Each foot of a shuffling toy robot rolls on two rollers, which drop into the sole from below. Something has to close the sole and keep them in when the child picks the toy up. 200,000 a year.

Datum: centre of the leg, y to the rear, z up from the table.

- Sole: rim at z 3.5, 62 mm wide, from y −64.5 to 37, with rounded ends.
- Rollers: 12 mm in diameter, 25.4 mm long, at y −28 and 26.5, touching the table.
- Their 2 mm axles lie at z 6 in notches that open downward, in walls at x = ±13 to 14.6. When the toy stands, the notches' upper ends carry its weight.
- Two posts of the sole end at z 5.1, at x ±21, y −6, with 1.8 mm holes.
- Nothing but the rollers may touch a flat table, and the rollers must turn freely.

The plate bears no weight, only the rollers when the toy is lifted, so it can be thin. I mould it in ABS as a shallow tray, 2 mm high with a 1.2 mm floor. Its underside is at z 1.5, which leaves 1.5 mm over the table.

Four small props stand on the floor under the axles, at the sole's notched walls. They end 0.08 mm below the axles, so these can't drop and still aren't pinched.

The rollers pass through two windows of 25.8 by 11.8 mm. At the top of the tray's floor, z 2.7, a roller is 10 mm across, which leaves about 0.9 mm front and rear, and 0.2 mm at each end.

Two 7 mm bosses meet the sole's posts, and 2.2 mm tapping screws go in from below. The heads sit at z 3.7 in counterbores. A head is 1.8 mm high, so it stays above the plate's underside and can't scratch the table. The edge is set in from the sole's and slopes inward, so the plate hardly shows.

The part in CadQuery (millimetres):

```python
"""Sole plate."""

import math
import cadquery as cq

WALL = 1.6
DRAFT = 1.2
RIB = 1.2


def tan(angle):
    return math.tan(math.radians(angle))


AXLE_D = 2
SOLE_Z = 3.5, 11.6
TOE_TURN = math.degrees(math.atan2(64.5 - 45.5, 31 - 13.5))
# corner arcs of the right half: centre x, centre y, radius, start angle, end angle
SOLE_HALF = [
    (13.5 - 29 * tan(TOE_TURN / 2), -64.5 + 29, 29, -90, TOE_TURN - 90),
    (31 - 30, -45.5 + 30 * tan((90 - TOE_TURN) / 2), 30, TOE_TURN - 90, 0),
    (31 - 27.5, 37 - 27.5, 27.5, 0, 90),
]
SOLE = SOLE_HALF + [(-x, y, r, 180 - end, 180 - start) for x, y, r, start, end in reversed(SOLE_HALF)]
LUG_X = 13, 14.6
ROLLER_Y = (-28, 26.5)
ROLLER_D = 12
SOLE_SCREWS = [(21, -6), (-21, -6)]
SOLE_PLATE_T = 2


def sole_outline(z, by):
    """The sole's outline at height z, moved inward all round."""
    outline = cq.Workplane("XY", origin=(0, 0, z))
    for k, (x, y, r, start, end) in enumerate(SOLE):
        first, middle, last = [
            (x + (r - by) * math.cos(math.radians(a)), y + (r - by) * math.sin(math.radians(a)))
            for a in (start, (start + end) / 2, end)
        ]
        outline = outline.lineTo(*first) if k else outline.moveTo(*first)
        outline = outline.threePointArc(middle, last)
    return outline.close().val()


def sole_block(*levels):
    """The sole's outline lofted through levels (z, inset)."""
    return cq.Workplane(obj=cq.Solid.makeLoft([sole_outline(z, by) for z, by in levels], True))


def make_sole_plate():
    top, floor = SOLE_Z[0], SOLE_Z[0] - SOLE_PLATE_T + RIB
    bottom = top - SOLE_PLATE_T

    plate = sole_block((top, 0.8), (top - 1, 1), (bottom, 2.4))
    plate = plate.cut(sole_block((top, 3), (floor, 3 + (top - floor) * tan(DRAFT))))

    # screw posts
    posts = (
        cq.Workplane("XY", origin=(0, 0, floor))
        .pushPoints(SOLE_SCREWS)
        .circle(7 / 2)
        .extrude(top + WALL - floor, taper=0.6)
    )
    plate = plate.union(posts)

    # axle lugs
    lug_x = (LUG_X[0] + LUG_X[1]) / 2
    lugs = (
        cq.Workplane("XY", origin=(0, 0, floor))
        .pushPoints([(x, y) for y in ROLLER_Y for x in (lug_x, -lug_x)])
        .rect(LUG_X[1] - LUG_X[0], 1.8)
        .extrude(ROLLER_D / 2 - AXLE_D / 2 - 0.08 - floor, taper=DRAFT)
    )
    plate = plate.union(lugs)

    # stepped screw holes
    screw = (
        cq.Workplane("XZ")
        .polyline([
            (0, bottom),
            (4.8 / 2, bottom),
            (4.6 / 2, top + 0.2),
            (2.4 / 2, top + 0.2),
            (2.4 / 2, top + WALL),
            (0, top + WALL),
        ])
        .close()
        .revolve(360, (0, 0), (0, 1))
    )
    for x, y in SOLE_SCREWS:
        plate = plate.cut(screw.translate((x, y, 0)))

    # roller openings
    for y in ROLLER_Y:
        opening = (
            cq.Workplane("XY", origin=(0, y, bottom))
            .rect(2 * (LUG_X[0] - 0.1), 2 * 5.9)
            .extrude(SOLE_PLATE_T)
            .edges("|Z")
            .fillet(1.8)
        )
        plate = plate.cut(opening)
    return plate


result = make_sole_plate()
```
